Close the rear of an oil-filled iron gear case on a robot's forearm, and carry one end of a gear shaft. The datum is the case's rim plane and the forearm tube's axis. The rim follows a belt round three circles: radius 138 at (0, 0), 86 at (111.8, 133.3) and 99 at (22.6, 134.6) mm; it is 14 mm wide. Two 6 mm dowels stand 10 mm out of it at (−118.7, −55.4) and (172.4, 184.1). The turning tube has an 80 mm ground land that ends 14.5 mm past the rim plane; a 110 mm nut on it reaches that plane. A round bearing cap with a 62 mm spigot, turned to set the gears, goes in from outside at (22.8, 134.6). Its 92 mm flange seats 20.3 mm from the plane, and it brings 11 kN sideways. A cable hood of the rim's outline and a plug bracket, with screws 126 mm apart across the tube, mount outside. 400 a year.

The bearing cap decides this part: its spigot needs a long, well-placed seat. A thick flat plate gives that with no ribs, so I cast it in A356 and mill both faces to 22 mm. Spread over some 15 mm of seat, 11 kN is only about 12 MPa. A shallow pocket sets the cap's flange at 20.3 mm.

For the tube there is a 116 mm recess, 6 mm deep, that clears the nut, then a 100 mm seat for an 80 x 100 lip seal, and an 84 mm way out. The lip runs on the land before it ends.

The dowels stand 377 mm apart. Aluminium warmed by 40 K grows about 0.15 mm more than iron over that length. So one dowel has a reamed hole and the other a slot, 8 x 6 mm, that points at the first. Seats, hole and slot are cut in one set-up.

Nine M6 screws, their heads sunk, clamp the rim. Threads outside take hood, bracket, cap and two oil plugs.

The model, in build123d:

```python
"""Gear cover."""

import math
from collections import namedtuple
from build123d import *

Cut = namedtuple("Cut", "kind plane points d depth thread pitch", defaults=(0, 0))
Gear = namedtuple("Gear", "module teeth shift z0 z1 thinned", defaults=(0.03,))
Ring = namedtuple("Ring", "bore outside width")
X, Y, Z = Vector(1, 0, 0), Vector(0, 1, 0), Vector(0, 0, 1)
CENTRE = [(0, 0)]
PITCH = {3: 0.5, 4: 0.7, 5: 0.8, 6: 1, 8: 1.25, 10: 1.5, 12: 1.75, 16: 2, 20: 2.5, 24: 3}
FINE = 1.5
CLEAR = {3: 3.4, 4: 4.5, 5: 5.5, 6: 6.6, 8: 9, 10: 11, 12: 13.5, 16: 17.5, 20: 21, 24: 28}
DRILL_POINT, JIG_POINT = 140, 118


def facing(origin, out, x_dir=None):
    """The plane of a face; out points away from the metal."""
    return Plane(origin, x_dir or (Y if abs(Vector(out).X) > 0.9 else X), out)


def polar(radius, angle):
    return radius * math.cos(math.radians(angle)), radius * math.sin(math.radians(angle))


def circle_of(diameter, count, start=0):
    return [polar(diameter / 2, start + k * 360 / count) for k in range(count)]


def grid(wide, high, x=0, y=0):
    return [(x + i * wide / 2, y + j * high / 2) for i, j in ((-1, -1), (1, -1), (1, 1), (-1, 1))]


def flipped(points):
    """The same places, seen from the other side of their plane."""
    return [(x, -y, *rest) for x, y, *rest in points]


def on_rim(circles, inset, angles):
    """Places along a rim: for each of its circles, the angles at which they stand."""
    return [(x + polar(r - inset, a)[0], y + polar(r - inset, a)[1]) for (x, y, r), turns in zip(circles, angles) for a in turns]


def drilled(plane, points, d, depth):
    return Cut("drill", plane, points, d, depth)


def reamed(plane, points, d, depth):
    return Cut("ream", plane, points, d, depth)


def sunk(plane, points, d, depth):
    """Flat-bottomed: a counterbore or a spot face."""
    return Cut("sink", plane, points, d, depth)


def dowel_slot(dowels):
    """The floor of the slot that takes a clocking dowel. It points at the first dowel, which locates the piece."""
    return facing((*dowels[1], DOWEL_ROOM), -Z, Vector(dowels[1]) - Vector(dowels[0]))


def tapped(plane, points, d, thread, pitch=0, depth=0):
    pitch = pitch or PITCH[d]
    return Cut("tap", plane, points, d, depth or thread + 2 * pitch, thread, pitch)


def seat(plane, d, depth, at=(0, 0)):
    """A fitting bore with a lead-in."""
    return Cut("seat", plane, [at], d, depth)


def bored(plane, d, depth, at=(0, 0)):
    return Cut("bore", plane, [at], d, depth)


def centres(a, b):
    return a.module * (a.teeth + b.teeth) / 2


STOCK, LIGHT_STOCK = 4, 3  # machining allowance on iron and on aluminium castings
DRAFT = 2
LEAD = 0.8  # lead-in chamfer
END_FLOAT = 0.3  # of a layshaft between its roller bearings
DOWEL_SLOT, DOWEL_ROOM = (8, 6), 10.5  # takes up the scatter of two dowels' distance, and lets a warm aluminium cover grow on its iron case
BEARINGS = {"32926": Ring(130, 180, 32), "32920": Ring(100, 140, 25), "32916": Ring(80, 110, 20), "32004": Ring(20, 42, 15), "NJ204": Ring(20, 47, 14), "61824": Ring(120, 150, 16)}
FRONT_BEARING, REAR_BEARING, TILT_BEARING, BEVEL_BEARING, LAY_BEARING, CENTRE_BEARING = BEARINGS.values()
HUB_SEAL = Ring(80, 100, 7)
LOCK_NUT = Ring(85, 110, 16)
OIL_PLUG = 14
ROLL_PINION = Gear(1.5, 14, 0.4, 5, 25, 0.06)
LAY_WHEEL, LAY_PINION = Gear(1.5, 105, -0.4, 57, 75, 0.06), Gear(3, 13, 0.4, 18, 56, 0.01)
ROLL_WHEEL = Gear(3, 78, -0.4, 26, 62, 0.01)
LAY_SHOULDER = LAY_WHEEL.z1 + 1
LAY_LENGTH = LAY_SHOULDER + LAY_BEARING.width
ECCENTRIC = 0.2
LAY_CAP = Ring(62, 92, 5)
LAY_CAP_NECK = 5
LAY_CAP_CIRCLE = 78
LAY_CAP_SCREWS = circle_of(LAY_CAP_CIRCLE, 4)


def bush_centre(layshaft):
    """Where the bushes of a layshaft sit: across the line to its wheel."""
    return tuple(Vector(layshaft) - Z.cross(Vector(layshaft)).normalized() * ECCENTRIC)[:2]


def lay_cap_cuts(layshaft, inner, outer):
    """The seat of an eccentric cap between those heights of its cover."""
    at = bush_centre(layshaft)
    face = facing((*at, outer), Z, Vector(layshaft))
    return {"cap": seat(facing((*at, inner), -Z), LAY_CAP.bore, outer - inner + 0.5), "cap mouth": seat(face, LAY_CAP.bore, 1), "cap screws": tapped(face, LAY_CAP_SCREWS, 6, 11)}


ROLL_MOTOR_OUT, ROLL_MOTOR_ANGLE = 174, 50
ROLL_STAGES = centres(ROLL_PINION, LAY_WHEEL), centres(LAY_PINION, ROLL_WHEEL)
ROLL_LAY_ANGLE = ROLL_MOTOR_ANGLE + math.degrees(math.acos((ROLL_STAGES[1] ** 2 + ROLL_MOTOR_OUT ** 2 - ROLL_STAGES[0] ** 2) / (2 * ROLL_STAGES[1] * ROLL_MOTOR_OUT)))
ROLL_MOTOR_AT, ROLL_LAY_AT = polar(ROLL_MOTOR_OUT, ROLL_MOTOR_ANGLE), polar(ROLL_STAGES[1], ROLL_LAY_ANGLE)
ROLL_BUSH_AT = bush_centre(ROLL_LAY_AT)
GEAR_CASE = [(0, 0, 138), (*ROLL_MOTOR_AT, 86), (*ROLL_LAY_AT, 99)]
CASE_DEEP = 85
RIM = 14
LAY_FLOOR = 10
GEAR_COVER = 22
CASE_FRONT = facing((0, 0, 0), -Z)
COVER_SCREWS = on_rim(GEAR_CASE, RIM / 2, [(150, 190, 250, 290, 335), (-20, 60), (90, 145)])
HOOD_SCREWS = on_rim(GEAR_CASE, RIM / 2, [(220, 312), (20,), (118,)])
COVER_DOWELS = on_rim(GEAR_CASE, RIM / 2, [(205,), (40,), ()])
COVER_BACK, ROLL_CAP_SEAT = facing((0, 0, GEAR_COVER), Z), LAY_FLOOR + LAY_LENGTH + END_FLOAT + LAY_CAP_NECK - CASE_DEEP
GEAR_COVER_CUTS = {
    "tube": bored(CASE_FRONT, HUB_SEAL.bore + 4, GEAR_COVER + 0.5),
    "nut": bored(CASE_FRONT, LOCK_NUT.outside + 6, 6),
    "seal": seat(CASE_FRONT.offset(-6), HUB_SEAL.outside, 10),
    "cap face": bored(COVER_BACK, LAY_CAP.outside + 4, GEAR_COVER - ROLL_CAP_SEAT, ROLL_BUSH_AT),
    **lay_cap_cuts(ROLL_LAY_AT, 0, ROLL_CAP_SEAT),
    "screws": drilled(CASE_FRONT, flipped(COVER_SCREWS), CLEAR[6], GEAR_COVER - 5),
    "dowel": reamed(CASE_FRONT, flipped(COVER_DOWELS[:1]), 6, DOWEL_ROOM),
    "heads": sunk(COVER_BACK, COVER_SCREWS, 11, 7),
    "hood": tapped(COVER_BACK, HOOD_SCREWS, 6, 11),
    "plug bracket": tapped(COVER_BACK, circle_of(126, 2), 6, 13),
    "oil": tapped(COVER_BACK, [(-55, -75), (-42, 105)], OIL_PLUG, GEAR_COVER + 4, FINE),
}


def outline(points, plane=Plane.XY):
    """A polygon; a third number rounds that corner."""
    with BuildSketch(plane) as sketch:
        Polygon(*[p[:2] for p in points], align=None)
        for x, y, *radius in points:
            if any(radius):
                fillet(sketch.vertices().sort_by_distance((x, y))[0], radius[0])
    return sketch.sketch


def belt(circles, plane=Plane.XY):
    """The outline that a belt takes round circles (x, y, radius), listed anticlockwise."""
    pairs = list(zip(circles, circles[1:] + circles[:1]))
    normals = [math.degrees(math.atan2(b[1] - a[1], b[0] - a[0]) - math.acos((a[2] - b[2]) / math.dist(a[:2], b[:2]))) for a, b in pairs]
    with BuildSketch(plane) as sketch:
        with BuildLine():
            for (a, b), arrive, leave in zip(pairs, normals[-1:] + normals, normals):
                ThreePointArc(*on_rim([a], 0, [(arrive, arrive + (leave - arrive) % 360 / 2, leave)]))
                Line(*on_rim([a, b], 0, [(leave,), (leave,)]))
        make_face()
    return sketch.sketch


def disc(diameter, plane=Plane.XY, points=CENTRE):
    with BuildSketch(plane) as sketch:
        with Locations(*points):
            Circle(diameter / 2)
    return sketch.sketch


def slot(long, wide, plane=Plane.XY):
    with BuildSketch(plane) as sketch:
        SlotOverall(long, wide)
    return sketch.sketch


def spun(profile, plane=Plane.XY):
    """A body of revolution from (radius, height) about the plane's normal."""
    with BuildPart() as body:
        revolve(outline(profile, Plane(plane.origin, plane.x_dir, -plane.y_dir)), Axis(plane.origin, plane.z_dir))
    return body.part


def boss(sketch, height, edge=0, draft=DRAFT):
    """A drafted extrusion with its far edge rounded."""
    with BuildPart() as body:
        extrude(sketch, height, taper=draft)
        if edge:
            fillet(body.edges().group_by(Axis((0, 0, 0), sketch.faces()[0].normal_at()))[-1], edge)
    return body.part


def each_cut(cuts):
    return [cut for entry in cuts.values() for cut in (entry if isinstance(entry, list) else [entry])]


def pilot_drill(cut):
    """Diameter and depth of the drill that opens a hole."""
    return {"tap": (round(cut.d - cut.pitch + 0.01, 1), cut.depth), "ream": (round(cut.d - 0.2, 1), cut.depth + 1), "gauge": (cut.d - 0.2, cut.depth)}.get(cut.kind, (cut.d, cut.depth))


def machine(cuts):
    """Cuts bores and holes out of the piece that is being built."""
    tools = []
    for cut in each_cut(cuts):
        r, (drill, deep) = cut.d / 2, pilot_drill(cut)
        point = [(drill / 2, -deep), (0, -deep - drill / 2 / math.tan(math.radians(DRILL_POINT / 2)))]
        wall = {
            "drill": [(r, 0), *point],
            "tap": [(r, 0), (r, -cut.thread), (drill / 2, -cut.thread), *point],
            "ream": [(r, 0), (r, -cut.depth), (drill / 2, -cut.depth), *point],
            **dict.fromkeys(("jig", "gauge"), [(r, 0), (r, -deep), (0, -deep - r / math.tan(math.radians(JIG_POINT / 2)))]),
            "seat": [(r + LEAD, 0), (r, -LEAD), (r, -cut.depth), (0, -cut.depth)],
        }.get(cut.kind, [(r, 0), (r, -cut.depth), (0, -cut.depth)])
        tool = spun([(0, 0.5), (wall[0][0], 0.5), *wall])
        tools += [cut.plane.location * Pos(x, y) * tool for x, y in cut.points]
    add(tools, mode=Mode.SUBTRACT)


def face_off(plane, wide=2000, high=2000):
    """Takes the casting's allowance off a face of the piece that is being built."""
    extrude(outline(grid(wide, high), plane), 2 * STOCK, mode=Mode.SUBTRACT)


def gear_cover_casting():
    with BuildPart() as cover:
        add(boss(belt(GEAR_CASE, Plane.XY.offset(-LIGHT_STOCK)), GEAR_COVER + 2 * LIGHT_STOCK))
        add(boss(disc(HUB_SEAL.bore - 2, facing((0, 0, GEAR_COVER + LIGHT_STOCK), -Z)), 2 * GEAR_COVER), mode=Mode.SUBTRACT)
    return cover.part


with BuildPart() as cover:
    add(gear_cover_casting())
    face_off(CASE_FRONT)
    face_off(COVER_BACK)
    machine(GEAR_COVER_CUTS)
    extrude(slot(*DOWEL_SLOT, dowel_slot(COVER_DOWELS)), DOWEL_ROOM, mode=Mode.SUBTRACT)

result = cover.part
```
